Design the holder for the solar panel of a tabletop tracker, 200 a year. The panel is 113 x 107 x 2 mm and gets bonded in. On its back is a 12 x 10 x 4 mm lead exit, 19 mm sideways from the centreline.

Take the mounting face as datum, with X down the panel from the tilt arm's centre. The panel's middle is at X -5.5 and the lead exit's at X -6. The arm's 44 x 35 mm foot lies against the mounting face, with M3 screws on 35 x 18 mm and a 28.6 x 11.6 x 1.2 mm pilot in the middle. A sensor bracket hangs on two more M3 screws at X 45, 18 mm apart. Someone may hit the sensor's tip with 10 N, 77 mm beyond the arm's lower screws and 34 mm in front of the face. Keep the outline within 140 x 135 mm. It may stand on a windowsill at 50 °C, and pupils will handle it.

The lead exit overlaps the edge of the arm's foot, so the panel must lie more than 4 mm over the mounting face. I put its back at 5.2 mm, which clears the foot by 1.2 mm.

The frame is 126 x 120 x 8 mm, with a rim of about 6 mm round a pocket 0.3 mm larger a side than the panel. The panel rests on a 2 mm ledge and four ribs; the rest of the back is open, which saves material. The ribs cross at the arm's screws, and the pilot fits between them. The knock bends the two long ribs, each 6 x 5.2 mm: 10 x 84 / (2 x 27) = 16 MPa.

PETG stands the windowsill. Printed on its back, the ribs have their layers along the bending, and a brim holds the large flat part against warping. Edges are rounded for handling, except at the bed, where a chamfer prints cleanly. The top edge is slightly crowned.

The model, in build123d:

```python
"""Panel frame."""

from build123d import *

LEAD_IN = 0.4
INSERTS = {"M2": (2, 3), "M2.5": (2.5, 4), "M3": (3, 4)}  # thread, length; the hole is 1 larger than the thread
FOOT_HOLES = (35, 18)
FRAME_X, FRAME_L, FRAME_W, FRAME_BACK, FRAME_T = -5.5, 126, 120, 44.5, 8
FRAME_CORNER, FRAME_EDGE, FRAME_BACK_EDGE, FRAME_CROWN = 4.5, 3, 1.8, 1.4
PANEL_L, PANEL_W, PANEL_X, PANEL_FACE, PANEL_PLAY = 113, 107, -5.5, 51.7, 0.3
PANEL_T, LEDGE, RIB_W, FRAME_BOSS_D = 2, 2, 6, 8.4
ARM_SCREW_X = 45
LOW, HIGH = (Align.CENTER, Align.CENTER, Align.MIN), (Align.CENTER, Align.CENTER, Align.MAX)


def insert_r(size):
    return (INSERTS[size][0] + 1) / 2


def mouth(plane, d):
    """Lead-in at the mouth of a hole; the plane's Z points out of the hole."""
    with Locations(plane):
        Cone(d / 2, d / 2 + LEAD_IN, LEAD_IN, align=HIGH, mode=Mode.SUBTRACT)


top, seat = FRAME_X - FRAME_L / 2, PANEL_FACE - PANEL_T - FRAME_BACK
with BuildPart() as frame:
    with BuildSketch() as outline:
        with BuildLine():
            Polyline((top, -FRAME_W / 2), (top + FRAME_L, -FRAME_W / 2), (top + FRAME_L, FRAME_W / 2), (top, FRAME_W / 2))
            ThreePointArc((top, FRAME_W / 2), (top - FRAME_CROWN, 0), (top, -FRAME_W / 2))
        make_face()
        fillet(outline.vertices(), FRAME_CORNER)
    extrude(amount=FRAME_T)
    fillet(frame.faces().sort_by(Axis.Z)[-1].edges(), FRAME_EDGE)
    chamfer(frame.faces().sort_by(Axis.Z)[0].edges(), FRAME_BACK_EDGE)  # a flat takes the place of the round at the bed
    fillet(frame.edges().filter_by_position(Axis.Z, FRAME_BACK_EDGE - 0.01, FRAME_BACK_EDGE + 0.01), FRAME_EDGE)
    with Locations((PANEL_X, 0, seat)):
        Box(PANEL_L + 2 * PANEL_PLAY, PANEL_W + 2 * PANEL_PLAY, FRAME_T, align=LOW, mode=Mode.SUBTRACT)
    chamfer(frame.faces().sort_by(Axis.Z)[-1].inner_wires()[0].edges(), LEAD_IN)
    # windows between a ledge and four ribs, which cross at the bosses for the tilt arm's screws
    bosses = [tuple(spot.position) for spot in GridLocations(*FOOT_HOLES, 2, 2)] + [(ARM_SCREW_X, side * FOOT_HOLES[1] / 2) for side in (-1, 1)]
    with BuildSketch():
        with Locations((PANEL_X, 0)):
            RectangleRounded(PANEL_L - 2 * LEDGE, PANEL_W - 2 * LEDGE, FRAME_EDGE)
        with GridLocations(FOOT_HOLES[0], 0, 2, 1):
            Rectangle(RIB_W, FRAME_W, mode=Mode.SUBTRACT)
        with GridLocations(0, FOOT_HOLES[1], 1, 2):
            Rectangle(2 * FRAME_L, RIB_W, mode=Mode.SUBTRACT)
        with Locations(*bosses):
            Circle(FRAME_BOSS_D / 2, mode=Mode.SUBTRACT)
        with Locations(*bosses):
            Circle(insert_r("M3"))
    extrude(amount=seat, mode=Mode.SUBTRACT)
    for x, y, *_ in bosses:
        mouth(Plane((x, y, 0), z_dir=(0, 0, -1)), 2 * insert_r("M3"))

result = frame.part
```
